Air opens our chemical shut-off valve and nested springs shut it, both through this piston. Heights are from the stem's shoulder, valve shut.

Stem: 19.8 mm shoulder, then a plain 12 mm shank with a 12×2 mm O-ring; 24 mm washer and nut clamp at +17.

Cylinder: PVDF, 100 mm bore, widening above +57. Its floor is at +4, with a 50 mm well down to −4. Air hole: 3 mm, at +19; vent at +64. The piston's O-ring is 93×4 mm.

Springs: 82 mm outside, 9 mm wire, standing at +18.5; 60 mm outside, 7 mm wire, at +17. Together they push 1,870 N shut, 2,520 N open.

Cover: flat ring, 87–99.8 mm across, at +69, stops the 8 mm stroke.

Air is 5 to 7 bar. The seat creeps about 1 mm, yet the piston mustn't reach the floor. Acid fumes can enter by the vent. Make 600 a year.

Fumes can reach the spring side, so I use PVDF, which needs no coating and expands with the PVDF cylinder. It is turned: the 17 mm thick hub would sink in a mould, and a turned seal groove has no parting line. Hub, land, groove and bore are cut in one chucking, so they run true.

The land is 99.6 mm across, and its groove squeezes the O-ring by 0.7 mm. Below the land the skirt is 96 mm, so air entering at +19 spreads through a 2 mm gap and gets under the piston. The seal stays between air hole and vent throughout the stroke.

The 44 mm hub enters the well; hub and skirt keep 4 mm below them for creep. The rim ends at +61 and so meets the cover after 8 mm.

Stepped pockets of 62 and 85 mm centre the springs. A recess under the washer holds the shank's O-ring.

CAD program (CadQuery, mm):

```python
"""Piston, drawn from the stem's shoulder up.

Names ending in _Z are heights above the valve's mounting face, where the shoulder is at 179.
"""

import cadquery as cq

TOP_Z = 272
FLOOR_Z = 183
STROKE = 8  # a quarter of the seat's bore; the springs bed the body down by 1, which adds to it
CREEP_GAP = 4  # room left under the shut piston
EDGE = 0.5
COVER_T = 12
SPIGOT_H = 12
CYLINDER_D = 100
WELL_H = 8
COVER_Z = TOP_Z - COVER_T
PISTON_GROOVE = (93.4, 5.2)
HUB_GROOVE = (15.1, 2.7)
HUB_D, HUB_H, HUB_BORE, PISTON_PLAY, SKIRT_D, LAND_AT, LAND_H = 44, 17, 12.1, 0.4, 96, 36, 18
PISTON_Z = FLOOR_Z - WELL_H + CREEP_GAP
PISTON_H = COVER_Z - SPIGOT_H - STROKE - PISTON_Z
OUTER_SPRING = {"wire": 9, "outer": 82, "active_coils": 3, "free_length": 85, "fitted_length": 61}
INNER_SPRING = {"wire": 7, "outer": 60, "active_coils": 4.5, "free_length": 86, "fitted_length": 64}
OUTER_POCKET, INNER_POCKET = OUTER_SPRING["outer"] + 3, INNER_SPRING["outer"] + 2
INNER_SPRING_Z = PISTON_Z + HUB_H
OUTER_SPRING_Z = INNER_SPRING_Z + 1.5


def steps(start, *rows):
    """A stepped round, from height start up through rows of (diameter, length)."""
    points = [(0, start)]
    for d, length in rows:
        points += [(d / 2, start), (d / 2, start + length)]
        start += length
    points.append((0, start))
    return cq.Workplane("XZ").polyline(points).close().revolve(360, (0, 0), (0, 1))


def groove(size, height):
    """The ring that cuts an O-ring's groove, centred on the height."""
    return (
        cq.Workplane("XY", origin=(0, 0, height - size[1] / 2))
        .circle(size[0] / 2 + 2 * size[1])
        .circle(size[0] / 2)
        .extrude(size[1])
    )


def rims(body, *places):
    """The circular edges at each (diameter, height)."""
    return body.edges("%CIRCLE").filter(
        lambda e: any(abs(e.radius() - d / 2) + abs(e.Center().z - z) < 1e-3 for d, z in places)
    )


land, low, high = CYLINDER_D - PISTON_PLAY, LAND_AT - LAND_H / 2, LAND_AT + LAND_H / 2
piston = steps(0, (HUB_D, WELL_H), (SKIRT_D, low - WELL_H), (land, LAND_H), (SKIRT_D, PISTON_H - high))
piston = piston.cut(groove(PISTON_GROOVE, LAND_AT))
# room for the hub's O-ring, and the spring seats
piston = piston.cut(
    steps(HUB_H - HUB_GROOVE[1], HUB_GROOVE, (INNER_POCKET, OUTER_SPRING_Z - INNER_SPRING_Z), (OUTER_POCKET, PISTON_H))
)
piston = piston.cut(cq.Workplane("XY").circle(HUB_BORE / 2).extrude(PISTON_H))
piston = rims(piston, (HUB_BORE, 0)).chamfer(EDGE)
piston = rims(
    piston, (HUB_D, 0), (SKIRT_D, WELL_H), (land, low), (land, high), (SKIRT_D, PISTON_H), (OUTER_POCKET, PISTON_H)
).chamfer(1)

result = piston
```
